A 200 g battery pack lies in a bay in the underside of a small robot and must not rattle when the robot crosses door sills. We need something between the pack and the screwed cover that closes the bay.

Seen from below, the pack is 70 x 36.8 mm, with its long edges rounded to a radius of 9.2 mm, and the bay is 71.2 x 38 mm. With the cover screwed down, 1.0 mm remains between cover and pack. The pack's size varies a little from lot to lot. The piece should stay with the cover when a user changes the battery, and must not push the cover open. Quantity: 60,000 a year.

A gap of 1.0 mm that varies with the pack calls for something soft. I use a foam pad 1.5 mm thick, so the closed cover squeezes it by a third. It keeps pressing on a slightly smaller pack and gives way to a larger one.

The pad is 60 x 28.8 mm. That leaves 5 mm at each end of the pack and 4 mm at each side, so it covers the pack's flat strip, 18.4 mm wide, even if it is stuck on a little askew. The pack weighs 2 N, which over 60 x 18.4 mm is about 1.8 kPa, a light load for foam.

It is cut from sheet on a steel-rule die, with corners of 2 mm, and glued to the cover so that it comes away with it.

The model, in build123d:

```python
"""Battery pad."""

from functools import cache
from build123d import *

BATTERY_L = 70
BATTERY_W = 36.8


def rect(w, h, r=0, at=(0, 0), turn=0):
    with BuildSketch() as s:
        with Locations(at):
            RectangleRounded(w, h, r, rotation=turn) if r else Rectangle(w, h, rotation=turn)
    return s.sketch


def prism(sketch, z0, z1, draft=0, on=Plane.XY):
    """The sketch at z0, drawn to z1 and narrowing by the draft on the way."""
    solids = []
    for face in sketch.faces():
        solid = Solid.extrude(face.moved(Pos(0, 0, z0)), (0, 0, z1 - z0))
        if draft:
            walls = [f for f in solid.faces() if abs(f.normal_at().Z) < 0.01]
            solid = solid.draft(walls, Plane((0, 0, z0), z_dir=(0, 0, z1 - z0)), draft)
        solids.append(solid.moved(on.location))
    return Part(solids) if len(solids) > 1 else solids[0]


def pad(sketch, z0, z1, draft=0, on=Plane.XY):
    add(prism(sketch, z0, z1, draft, on))


@cache
def make_battery_pad():
    with BuildPart() as p:
        pad(rect(BATTERY_L - 10, BATTERY_W - 8, 2), 0, 1.5)
    return p.part


result = make_battery_pad()
```
